One arm for both foot pedals of a forklift, accelerator and brake: 600 a year. Distances are from the pivot axis, forward and up.

- Pivot: 10 mm shoulder pin, 10 mm between its shoulders.
- Toe board: 71 to 77 mm up. The arm passes through a 12 mm wide slot, about 18 mm forward at rest.
- Pad: a curved plate of 60 mm inside radius, its middle 161 mm up, straight above the pivot, facing the driver and 40° upward.
- Front wall: 139 mm forward. Keep the pad's middle at least 60 mm from it, for the shoe.
- Accelerator, 18° swing: a flat 32 mm button, face 38 mm forward, axis 40 mm up, to be pushed 11 to 15 mm.
- Brake, 25° swing: an 8 mm clevis pin, 18 mm forward and 45 mm up, jaws 8.3 mm apart.

A panicking driver pushes straight forward with 1,000 N.

The clevis jaws allow 8 mm plate, so the arm is laser-cut flat from 8 mm S355, with both pedals' features in one outline.

From the pivot it leans 14° forward through the slot for 125 mm, then cranks back to the pad. Carried on straight, it would end about 30 mm from the wall at full brake. Cranked, the pad's middle stays over 70 mm away. The arm's end is cut to a 60 mm radius, so the pad seats on it for welding.

The accelerator's button is pushed by a round nose of 14 mm radius. Over 18° it moves the button 12.7 mm, while the contact wanders from 5 mm above the axis to 5 mm below, which keeps side force on the rod small. The nose is greased, as it slides there. The clevis hole, 8.3 mm, lies in the same wide area.

Just above the nose the arm is 22 mm deep: 1,000 N x 102 mm on 645 mm³ gives 158 MPa.

CAD program (OpenSCAD, mm):

```openscad
// Pedal arm.

$fn = 96;

PEDAL_LEAN = 14;
PEDAL_LONG = 125;
PEDAL_HALF = 11;
PEDAL_T = 8;
PEDAL_HEAD = 50;
PEDAL_CRANK = 38;
PEDAL_NOSE = [24, 45];
PEDAL_NOSE_R = 14;
PEDAL_PIN_D = 10;
PAD_R = 60;
PAD_FACING = 140;
PUSH_EYE = [18, 45];
PUSH_PIN_D = 8;

function polar(r, angle) = [r * cos(angle), r * sin(angle)];

PEDAL_KNEE = polar(PEDAL_LONG, 90 - PEDAL_LEAN);
PAD_CENTRE = PEDAL_KNEE + polar(PEDAL_HEAD, 90 + PEDAL_CRANK) - polar(PAD_R, PAD_FACING);

module pad_round() {
    translate(PAD_CENTRE)
        circle(r = PAD_R, $fn = 360);
}

module head() {
    intersection() {
        translate(PEDAL_KNEE)
            rotate(PEDAL_CRANK)
                translate([-PEDAL_HALF, 0])
                    square([2 * PEDAL_HALF, PEDAL_HEAD + 10]);
        pad_round();
    }
}

module shank() {
    rotate(-PEDAL_LEAN)
        hull()
            for (y = [0, PEDAL_LONG])
                translate([0, y])
                    circle(r = PEDAL_HALF);
}

module noses() {
    for (p = [[0, 0], PEDAL_NOSE])
        translate(p)
            circle(r = PEDAL_NOSE_R);
}

module pins() {
    circle(r = PEDAL_PIN_D / 2 + 0.15);
    translate(PUSH_EYE)
        circle(d = PUSH_PIN_D + 0.3);
}

// The profile lies in the YZ plane, with its thickness along X.
rotate([90, 0, 90])
    linear_extrude(height = PEDAL_T, center = true)
        difference() {
            union() {
                shank();
                head();
                noses();
            }
            pins();
        }
```
